- Crossbar at the tail of an inspection robot, on which a small hammer unit and later sensors are mounted.
- Positions are measured from the robot's centre line, right positive.
- Rear face: bolted to a 5 mm bracket plate, which ends at ±65, by M5 screws at ±45.
- Same face, beside the plate: the hammer's clamp, with M5 screws at 82 and 126. The unit weighs about 0.4 kg and strikes lightly several times a minute.
- To the left, free mounting length out to -200 for sensors not yet chosen.
- Sideways adjustment of every unit without drilling.
- 10 bars a year.

Since the future sensors are unknown, I give them slots, not holes. The bar is one-inch slotted profile in 6063-T6, with a groove in each face for M5 T-nuts. The rear groove takes the bracket's screws and, beside them, the hammer's clamp; the other three stay free for sensors.

It runs from -216 to +150, 366 mm in all. On the right that leaves 24 mm past the clamp's outer screw, enough to hold its T-nut fully and shift it a little. The left arm covers the free length asked for. The hammer puts only 4 N x 59 mm = 0.24 N m on the bar beyond the bracket's right-hand screw, so the section is chosen for its slots and not for strength. Two saw cuts make the part; T-nuts slide in from the open ends.

The model, in CadQuery:

```python
"""Tool bar. It lies along z, which points to the robot's right; z = 0 is the left end, at -216 from the centre line."""

import cadquery as cq

TAP_DRILL = {3: 2.5, 4: 3.3, 5: 4.2, 6: 5}
RAIL, SLOT_W, SLOT_LIP, SLOT_ROOM, RAIL_CORE, RAIL_EDGE = 25.4, 6.5, 2.2, 14.4, 9, 1.5
HALF = RAIL / 2
BAR_X = (-216, 150)

length = BAR_X[1] - BAR_X[0]

lip, room, core = HALF - SLOT_LIP, SLOT_ROOM / 2, RAIL_CORE / 2
half_slot = [(HALF + 1, SLOT_W / 2), (lip, SLOT_W / 2), (lip, room), (room + 1.6, room), (core, core - 1.6)]
slot = (
    cq.Workplane("XY")
    .polyline(half_slot + [(x, -y) for x, y in reversed(half_slot)])
    .close()
    .extrude(length)
)

part = (
    cq.Workplane("XY")
    .rect(RAIL, RAIL)
    .extrude(length)
    .edges("|Z")
    .fillet(RAIL_EDGE)
    .faces(">Z")
    .workplane()
    .hole(TAP_DRILL[6])
)
for i in range(4):
    part = part.cut(slot.rotate((0, 0, 0), (0, 0, 1), 90 * i))

result = part
```
